A robotic fish tail hangs in a freshwater tank from this upright support, which may be at most 8 mm wide and must hide two 2.2 mm air tubes. Heights are from its lower end. The tail's nose piece encloses the lowest 66 mm, with a 3.98 mm pin crossing from side to side at 13 mm. The air tubes leave to both sides around 54 mm and enter from behind around 151 mm. A holder with a 6.5 mm bore grips it from 120 mm up to its top at 165 mm, where a tang 2.95 mm thick, lying side to side, reaches 3.4 mm down into it. A knock of 15 N strikes at 28 mm, and 0.33 N m of yaw runs from pin to tang. We build 10 a year.

Stock quarter-inch tube in 316 stainless answers most of this: 6.35 mm is inside the width limit, and it stands up to the water. With a 0.5 mm wall the bore is 5.35 mm, and the two air tubes span 4.6 mm side by side.

The knock bends it most at the holder's foot: 15 x 92 / 12.5 = 110 MPa, against about 205 at yield.

Every opening weakens the tube in twist, so each is kept narrow. The tubes' exits and entry are slots of 12 x 3.2 mm, long enough for a soft tube to curve through. The entry is cut in the rear wall only. The pin's hole is 4 mm. The fork in the top is 3 mm wide and 5 mm deep; its straight flanks run 3.5 mm, so the tang bears on them and stays clear of the round floor. The outer edges of both ends have a 0.3 mm chamfer.

CAD program (CadQuery, mm):

```python
"""Rod. Carries the cuff, and hides both air tubes from the flow."""

import cadquery as cq

CUFF_HEIGHT = 76
PIN_Z = -15
PIN_HOLE = 4
MID = CUFF_HEIGHT / 2
ROD_D = 6.35
ROD_WALL = 0.5
ROD_LENGTH = 165
ROD_FOOT = 10  # above the cuff's underside
ROD_CHAMFER = 0.3
OPENING_Z, OPENING_LENGTH, OPENING_WIDTH = 161, 12, 3.2  # where the tubes enter the rod: narrow, so that the rod still carries the torque
EXIT_Z, EXIT_LENGTH, EXIT_WIDTH = MID + 26, 12, 3.2  # where they leave it
FORK_WIDTH, FORK_DEEP = 3, 5  # across the top, for the adapter's tang

rod = (
    cq.Workplane("XY")
    .circle(ROD_D / 2)
    .circle(ROD_D / 2 - ROD_WALL)
    .extrude(ROD_LENGTH)
    .edges(cq.selectors.RadiusNthSelector(-1))
    .chamfer(ROD_CHAMFER)
)
across = (
    cq.Workplane("XZ")
    .moveTo(0, MID + PIN_Z - ROD_FOOT)
    .circle(PIN_HOLE / 2)
    .moveTo(0, EXIT_Z - ROD_FOOT)
    .slot2D(EXIT_LENGTH, EXIT_WIDTH, 90)
    .moveTo(0, ROD_LENGTH)
    .slot2D(2 * FORK_DEEP, FORK_WIDTH, 90)
    .extrude(ROD_D, both=True)
)
opening = (
    cq.Workplane("YZ")
    .moveTo(0, OPENING_Z - ROD_FOOT)
    .slot2D(OPENING_LENGTH, OPENING_WIDTH, 90)
    .extrude(ROD_D)
)

result = rod.cut(across).cut(opening)
```
